The yoke carries a web roller and is moved by two lead screws, 45 mm toward the web and 4 mm back. In its zero position the web runs at x = 85 mm. Heights are from the web's middle.

- Roller axle: x = 102, 176 mm long, between heights -91 and +85, with an M5 thread in each end. The roller is 34 mm in diameter.
- Lead screws: along x at heights -158 and +108. Their bronze nuts are 16 mm in diameter, with a 22 mm flange 4 mm thick on the side away from the web.
- Fixed post: its face is at x = 176. The screws' collars stand 3 mm out of it. The yoke has to stop on the post before a nut meets a collar.
- Room: heights -188 to +127, and 29 mm to either side of the screws' plane, between two fixed rollers.

The web loads the roller with 100 N. Build 30 a year.

With 100 N on the roller, stress hardly matters. What counts is that both nuts and both axle ends stay in line, so the yoke is one piece, milled from 6061-T6 plate and hard anodised.

Its spine runs from x = 142 to 164. That gives each nut a 22 mm long reamed seat to be pressed into. The yoke is 30 mm thick, which leaves 7 mm beside the 16 mm seats and passes easily between the fixed rollers. The spine goes 14 mm beyond each screw.

Two arms, 10 mm thick, reach over the ends of the axle and have plain holes for its M5 screws. Inner corners have a 7 mm radius for the cutter.

A pad in the middle stands out to x = 172 and meets the post after 4 mm. The nut flanges are then at 172, still 1 mm short of the collars at 173.

The model, in build123d:

```python
"""Yoke. x as in the machine, y up from the web's middle."""

from build123d import *

X = Vector(1, 0, 0)
Y = Vector(0, 1, 0)
LOW = (Align.CENTER, Align.CENTER, Align.MIN)
CLEAR = {3: 3.4, 4: 4.5, 5: 5.5, 6: 6.6, 8: 9, 10: 11}
ROLLER_X, ROLLER_D = 45, 80
WEB_X, WEB_Z = ROLLER_X + ROLLER_D / 2, 1048
GUIDE_ROLLER_D = 34
BEFORE_WEB = WEB_X + GUIDE_ROLLER_D / 2
YOKE_X, YOKE_T, YOKE_ARM, YOKE_SPAN = (142, 164), 30, 10, (957, 1133)
LEAD_Z = (890, 1156)
LEAD_NUT_D = 16
TAKE_UP = (-45, 4)
POST_X = (176, 192)


def aim(point, way, across=None):
    """The place at a point whose z axis runs along way, and whose x axis runs along across."""
    return Location(Plane(point, x_dir=across, z_dir=way))


def sink(points, way, d, depth):
    with Locations(*[aim(p, way) for p in points]):
        Cylinder(d / 2, depth, align=LOW, mode=Mode.SUBTRACT)


def drill(points, way, d, depth, flat=False):
    """Drilled holes from the points along way; flat: with a square floor, as a seat."""
    sink(points, way, d, depth)


def ream(points, way, d, depth):
    sink(points, way, d, depth)


with BuildPart() as yoke:
    with BuildSketch():
        with Locations((YOKE_X[0], LEAD_Z[0] - 14 - WEB_Z)):
            Rectangle(YOKE_X[1] - YOKE_X[0], LEAD_Z[1] - LEAD_Z[0] + 28, align=Align.MIN)
        with Locations(*[(BEFORE_WEB - 12, z - WEB_Z) for z in (YOKE_SPAN[0] - YOKE_ARM, YOKE_SPAN[1])]):
            Rectangle(YOKE_X[1] - BEFORE_WEB, YOKE_ARM, align=Align.MIN)
        with Locations((YOKE_X[1], 0)):  # this pad stops on the post
            Rectangle(2 * (POST_X[0] - TAKE_UP[1] - YOKE_X[1]), 20)
        fillet([v for v in vertices() if YOKE_X[0] - 1 < v.X < YOKE_X[1] + 1 and LEAD_Z[0] < v.Y + WEB_Z < LEAD_Z[1]], 7)
    extrude(amount=YOKE_T / 2, both=True)
    ream([(YOKE_X[1], z - WEB_Z, 0) for z in LEAD_Z], -X, LEAD_NUT_D, YOKE_X[1] - YOKE_X[0] + 1)
    for z, way in ((YOKE_SPAN[0] - YOKE_ARM, Y), (YOKE_SPAN[1] + YOKE_ARM, -Y)):
        drill([(BEFORE_WEB, z - WEB_Z, 0)], way, CLEAR[5], YOKE_ARM)

result = yoke.part
```
